- Two of these a year, one pair per craft, carry a digging arm out from a lander's frame.
- Datum: the axis of a horizontal aluminium tube, 480 mm outside diameter, which is part of the frame.
- The arm's first joint bolts to an upright plate 56 mm wide. Its outer face is 418 mm out from the axis, and it stands from 132 to 244.5 mm above it. The pair holds this plate between them.
- The joint's own vertical axis is 34 mm further out.
- Loads: 68 N m of tilt and 60 N m about the vertical axis from the drives; 8 kg of arm at 60 m/s² at touchdown.
- The arm's plugs swing overhead: beyond 290 mm from the axis, stay below 255 mm.
- Permanent joints; −150 °C at night.

Each of the pair works as a flat bracket on edge, so sheet is enough: 4 mm 5052, laser-cut, with no bends, and welded to both neighbours.

The inner edge follows the tube over 74° of its round, a 310 mm weld that spreads the arm's moment. From there the plate narrows to the height of the joint's plate, 112.5 mm. Its upper edge stays at 244.5 mm where the plugs pass and rises only further in, to give the weld its length.

The narrow end is the weakest section. The drive's 68 N m and 480 N at 34 mm make 84 N m on two plates, or 5 MPa. Turning the arm puts 60 N m on the pair as a push and a pull. With 60 mm between their middles that is 1 kN each, in the plane of the sheet, where it is stiff. A 70 mm hole is cut in the wide part.

The part in CadQuery (millimetres):

```python
"""Outrigger cheek, drawn flat: the tube's axis passes through the origin, up is +Y, and the arm is toward -X."""

import math
import cadquery as cq
from cadquery.selectors import NearestToPointSelector

SEAM = 0.1  # fit-up gap of the weld on the tube
TANK_XY = 590
TANK_Z = 850
SPACER_R = 240
ARM_X = -1042
SHOULDER_Z = 1162
PAD_X = 34
TURRET_Z = 50
OUTRIGGER_T = 4
NOSE = 10
HOUSING_Z = 7.5


def sin(degrees):
    return math.sin(math.radians(degrees))


def cos(degrees):
    return math.cos(math.radians(degrees))


def polar(r, degrees):
    return r * cos(degrees), r * sin(degrees)


def corner(x, y):
    """Selects the upright edge at a corner of the plate."""
    return NearestToPointSelector((x, y, OUTRIGGER_T / 2))


AZIMUTH_Z = SHOULDER_Z - TURRET_Z - NOSE  # the first joint's output face
WEB_Z = (AZIMUTH_Z - 120, AZIMUTH_Z - HOUSING_Z)

x, r = ARM_X + PAD_X + TANK_XY, SPACER_R + SEAM  # from the tube's axis
low, high = (z - TANK_Z for z in WEB_Z)

result = (
    cq.Workplane("XY")
    .moveTo(x, low)
    .lineTo(*polar(r, 172))
    .threePointArc(polar(r, 135), polar(r, 98))
    .lineTo(-165, 352)
    .lineTo(x + 205, 340)
    .lineTo(x + 140, high)  # low where the shoulder's plugs swing over it
    .lineTo(x, high)
    .close()
    .extrude(OUTRIGGER_T)
    .edges(corner(-165, 352) + corner(x + 205, 340))
    .fillet(30)
    .edges(corner(x + 140, high))
    .fillet(20)
    .faces(">Z")
    .workplane(origin=(0, 0, 0))
    .pushPoints([(-240, 205)])
    .hole(70)
)
```
